The upright column of a small printing arm turns on a fixed hub. This part joins column to bearings. Datum: the turning axis and the thrust face, z up, x along the column's 40 mm width.

- Below: a thrust washer, 42 mm outside, pressed with 446 N; a ball bearing, 26 mm outside and 5 mm wide, from z = 1 to 6. The hub's 17 mm stub ends at z = 6.5.
- A fixed 8 mm spindle passes through.
- Above: the column's end, 40 x 20 mm, with 5 mm dowels at x = ±10 and M5 tie rods at x = ±18.25. The column starts at z = 15.
- Turning stop: a fixed 13 mm round head, z = 3 to 6, on radius 30.5 mm. It must be met at (-30.5, 0) with 1.5 N m, and passes freely round the +y side for 200°.
- Lift stop: an adjustable M5 bolt at (-10, -21), hit from above with 220 N.
- 500 a year.

Column and bearings must stay square to each other, so the thrust face and the ball bearing's seat are milled in one set-up, from 6061-T6. The part is then turned over for the column's face and its holes.

The underside is a 42 mm disc, to back the washer. The lift stop's hole cuts 0.24 mm into its rim, which the washer bridges. The bearing is pressed into a 25.98 mm seat, 6 mm deep. A 22 mm relief goes on to 7.2 mm, so the hub's stub and the inner ring touch nothing. A 13 mm bore clears the spindle.

The 15 mm height is shared from both sides: the dowel holes go down 5.8 mm and leave 2 mm over the relief. The tie rods' threaded holes go down 11 mm, in ears of 5 mm radius. These reach 23.25 mm from the axis, and the passing head comes in to 24 mm.

On the -y side an apron carries a lug with a face leaning 30°, which meets the round head, and a boss of 5 mm radius for the lift's stop bolt. The foot is anodised black, with its fits masked.

CAD program (OpenSCAD, mm):

```openscad
// Column foot. Its z is 0 on the thrust bearing.

$fn = 96;
eps = 0.01;

GRID = 20;
HALF = GRID / 2;
BREAK = 0.4;
LEAD_IN = 0.3;
HUB_BORE = 13;
FOOT_H = 15;
THRUST_D = 42;
RADIAL_D = 26;
RADIAL_SEAT = 6;
RADIAL_RELIEF = [22, 7.2];
PRESS = 0.02;
DOWEL_D = 5;
DOWEL_IN_FOOT = 5;
KFL_BOLTS = 36.5;
TIE_ROD_IN_FOOT = 8;
TIE_EAR_R = 5;
DOME_D = 13;
SHOULDER_DOG_R = 30.5;
STOP_LUG_LEAN = 30;
STOP_LUG_OUT = 3;
STOP_LUG = [-SHOULDER_DOG_R, 0] + DOME_D / 2 * [sin(STOP_LUG_LEAN), -cos(STOP_LUG_LEAN)];  // where the two touch
STOP_AT = [-HALF, -21];
STOP_BOSS_R = 5;

DOWELS = [[-HALF, 0], [HALF, 0]];
TIE_RODS = [for (side = [-1, 1]) [side * KFL_BOLTS / 2, 0]];
TIE_THREAD = TIE_ROD_IN_FOOT + 1.5;
FOOT_INNER_R = 5;

function unit(v) = v / norm(v);

// The arc that rounds the outer corner p between a and b, counterclockwise.
function rounded(a, p, b, r, steps = 24) =
    let (
        u = unit(a - p),
        v = unit(b - p),
        half = acos(u * v) / 2,
        inward = unit(u + v),
        centre = p + inward * r / sin(half),
        middle = atan2(-inward.y, -inward.x)
    )
    [for (i = [0 : steps])
        let (angle = middle + (2 * i / steps - 1) * (90 - half))
        centre + r * [cos(angle), sin(angle)]];

// A hole from z = 0 upward, with an optional lead-in at its mouth.
module hole(d, depth, lead_in = 0) {
    translate([0, 0, -eps])
        cylinder(d = d, h = depth + eps);
    if (lead_in > 0)
        translate([0, 0, -eps])
            cylinder(r1 = d / 2 + lead_in + eps, r2 = d / 2 - eps, h = lead_in + 2 * eps);
}

module hole_from_top(at, d, depth, lead_in = 0) {
    translate([at.x, at.y, FOOT_H])
        mirror([0, 0, 1])
            hole(d, depth, lead_in);
}

// The lug whose leaning face stops the shoulder, and the boss of the lift's stop bolt.
module foot_apron() {
    left = TIE_RODS[0].x - TIE_EAR_R;
    face = [cos(STOP_LUG_LEAN), sin(STOP_LUG_LEAN)];
    x = STOP_AT.x;
    y = STOP_AT.y;
    r = STOP_BOSS_R;
    root = STOP_LUG + face * ((left - STOP_LUG.x) / face.x);
    tip = STOP_LUG - face * STOP_LUG_OUT;
    boss_left = [x - 3, y - r];
    boss_right = [x + 3, y - r];
    neck = [x + 13, y + r];
    polygon(concat(
        [[0, 0], [left, 0], root],
        rounded(root, tip, boss_left, 1.5),
        rounded(tip, boss_left, boss_right, FOOT_INNER_R),
        rounded(boss_left, boss_right, neck, FOOT_INNER_R),
        [neck]
    ));
}

module foot_outline() {
    // Round the inner corners at the lug's root and beside the stop boss.
    offset(r = -FOOT_INNER_R)
        offset(delta = FOOT_INNER_R)
            union() {
                hull() {
                    circle(d = THRUST_D);
                    for (at = TIE_RODS)
                        translate(at)
                            circle(TIE_EAR_R);
                }
                foot_apron();
            }
}

difference() {
    linear_extrude(FOOT_H)
        foot_outline();
    hole(RADIAL_D - PRESS, RADIAL_SEAT, BREAK);
    hole(RADIAL_RELIEF[0], RADIAL_RELIEF[1]);
    hole_from_top([0, 0], HUB_BORE, FOOT_H, BREAK);
    for (at = DOWELS)
        hole_from_top(at, DOWEL_D - PRESS, DOWEL_IN_FOOT + 0.8, LEAD_IN);
    for (at = TIE_RODS)
        hole_from_top(at, 5, TIE_THREAD + 1.5);
    translate(STOP_AT)
        hole(5, FOOT_H + eps);
}
```
